Design the piece that passes the push of a seat's lead screw to the trolley that carries the seat. Datum: the screw's axis, level.

The trolley's side plate, 9.5 mm thick and free to be tapped, stands upright 82 mm to one side. Between them runs a floor beam whose underside is only 25 mm above the axis, so the piece must pass below it. The bronze nut has a barrel 24 across and 25 long, and a flange 44 across with two M5 screws 17 mm from the axis, level with it. Limit switches, 8 mm across, look along the screw from 32 mm out on the side away from the plate, and must see the piece at both ends of travel.

Push is 3 kN either way. Fitters reach it only from the side away from the plate. Eight a year.

The push acts 82 mm from the plate, so the joint sees 3,000 N × 0.082 m = 246 Nm, and that sets the length. A block only as long as the nut, 25 mm, would have one pair of screws 12.5 mm from its edge, each pulled with 9.8 kN, about all that an M6 can clamp. At 72 mm long it takes three pairs, 10, 36 and 62 mm from the end, and the most loaded screw sees about 1.5 kN.

The screws pass through the whole 121 mm of the block, because the free side is the only way in, and bite in the plate. They lie 18 mm above and below the axis, which leaves 2.7 mm of wall to the 24 mm bore.

The block is 48 mm high, 1 mm short of the beam. It reaches 39 mm behind the axis, enough to cover the switches. It is milled from 6061, from both ends, and bored for the nut.

Beside the bore it has eight screw holes, since with the bore alone it could be fixed neither to the plate nor to the nut. Six are 6.6 mm holes through the whole 121 mm, at the places given above. Two are M5 threads, 10 mm deep in holes drilled 12 mm deep, in the end that takes the nut's flange, 17 mm to either side of the axis and level with it.

The model, in build123d:

```python
"""Long nut block. The screw's level axis is drawn upright, as z; the origin lies on it, at the end away from the nut's flange, and x points to the plate."""

from collections import defaultdict, namedtuple
from build123d import *

UNDER = (Align.CENTER, Align.CENTER, Align.MAX)
PLATE = 9.53
SLAB = 19.05
CORNER = 4
PITCH = {4: 0.7, 5: 0.8, 6: 1, 8: 1.25, 10: 1.5, 12: 1.75, 16: 2}
TAP_DRILL = {4: 3.3, 5: 4.2, 6: 5, 8: 6.8, 10: 8.5, 12: 10.2, 16: 14}
THREADS = {"tap": {d: (PITCH[d], TAP_DRILL[d]) for d in PITCH}, "fine": {8: (1, 7), 12: (1.5, 10.5), 22: (1, 21)}}  # pitch and tap drill; switches and glands have fine threads
Guide = namedtuple("Guide", "width height sunk block_w block_h block_l across along screw thread")  # thread: the depth of the block's blind holes
GUIDE = {15: Guide(15, 15, 5.3, 34, 28, 61, 26, 26, 4, 5), 20: Guide(20, 17.5, 8.5, 44, 30, 77, 32, 36, 5, 6), 25: Guide(23, 22, 9, 48, 40, 84, 35, 35, 6, 8)}
Kit = namedtuple("Kit", "lead bearing through half_w half_h length foot foot_screw coupling_d coupling_l motor_d motor_holes screw "
                        "nut_d nut_l flange_d flange_t nut_holes mount mount_screw collar switch_l")
KIT = {
    12: Kit(3, "728", 21, 31, 20, 40, 25, 5, 19, 24, 36, 15.5, 4, 18, 25, 35, 5, 13.5, 12, 5, 12, 50),
    16: Kit(4, "7200", 26, 39, 25, 48, 32, 6, 25, 30, 45, 19.5, 5, 24, 25, 44, 6, 17, 16, 6, 16, 60),
    25: Kit(5, "7204", 42, 58, 40, 60, 48, 8, 39, 38, 63, 28, 6, 40, 45, 62, 10, 25.5, 30, 10, 28, 75),
}
NUT_BLOCKS = {  # kit, width, back from the axis, reach to the face that it is screwed to
    "Small nut block": (12, 36, 19, 23), "Short nut block": (16, 46, 23, 28), "Wide nut block": (16, 72, 23, 45),
    "Post nut block": (16, 46, 23, GUIDE[15].block_h + PLATE + 20 - KIT[16].foot), "Lift nut block": (16, 72, 23, GUIDE[25].block_h + SLAB - KIT[16].half_h),
    "Long nut block": (16, 48, 39, 82), "Roof nut block": (25, 104, 34, 80)}
NUT_BLOCK_L = {**{piece: KIT[size].nut_l for piece, (size, *_) in NUT_BLOCKS.items()}, "Long nut block": 72}
TROLLEY_BOLTS, TROLLEY_ROWS = 18, (10, 36, 62)  # the plate's screws: above and below the axis; from the end away from the flange
ScrewHole = namedtuple("ScrewHole", "kind d depth drilled at out")  # drilled: how deep the drill goes if the hole is blind
HOLES = defaultdict(list)
DRILL_POINT = 0.3


def screw_holes(piece):
    """Cuts the holes listed in HOLES into the part that is being built."""
    series = defaultdict(list)
    for hole in HOLES[piece]:
        series[(*hole[:4], hole.out)].append(Plane(hole.at, z_dir=hole.out))
    for (kind, d, depth, drilled, _), mouths in series.items():
        with Locations(mouths):
            if kind == "flush":
                Cone(d / 2 - depth, d / 2, depth, align=UNDER, mode=Mode.SUBTRACT)
            else:
                Cylinder(d / 2, depth, align=UNDER, mode=Mode.SUBTRACT)
            if drilled:
                drill = THREADS[kind][d][1] if kind in THREADS else d
                Cylinder(drill / 2, drilled, align=UNDER, mode=Mode.SUBTRACT)
                with Locations((0, 0, -drilled)):
                    Cone(0, drill / 2, DRILL_POINT * drill, align=UNDER, mode=Mode.SUBTRACT)


def outline(points, radius=CORNER):
    """A polygon with rounded corners."""
    turn = sum(a[0] * b[1] - a[1] * b[0] for a, b in zip(points, points[1:] + points[:1]))
    with BuildSketch() as sketch:
        Polygon(*(points if turn > 0 else points[::-1]), align=None)
        if radius:
            fillet(sketch.vertices(), radius)
    return sketch.sketch


def span(u0, u1, v0, v1):
    return [(u0, v0), (u1, v0), (u1, v1), (u0, v1)]


piece = "Long nut block"

size, width, back, reach = NUT_BLOCKS[piece]
# M6 screws pass through from the free side to the plate; M5 screws hold the nut's flange
HOLES[piece] += [ScrewHole("clear", 6.6, back + reach, 0, (-back, k * TROLLEY_BOLTS, z), (-1, 0, 0)) for k in (-1, 1) for z in TROLLEY_ROWS]
HOLES[piece] += [ScrewHole("tap", 5, 10, 12, (k * KIT[size].nut_holes, 0, NUT_BLOCK_L[piece]), (0, 0, 1)) for k in (-1, 1)]
with BuildPart() as part:
    with BuildSketch():
        add(outline(span(-back, reach, -width / 2, width / 2), 2))
        Circle(KIT[size].nut_d / 2, mode=Mode.SUBTRACT)
    extrude(amount=NUT_BLOCK_L[piece])
    chamfer(part.faces().sort_by(Axis.Z)[-1].inner_wires()[0].edges(), 0.5)
    screw_holes(piece)

result = part.part
```
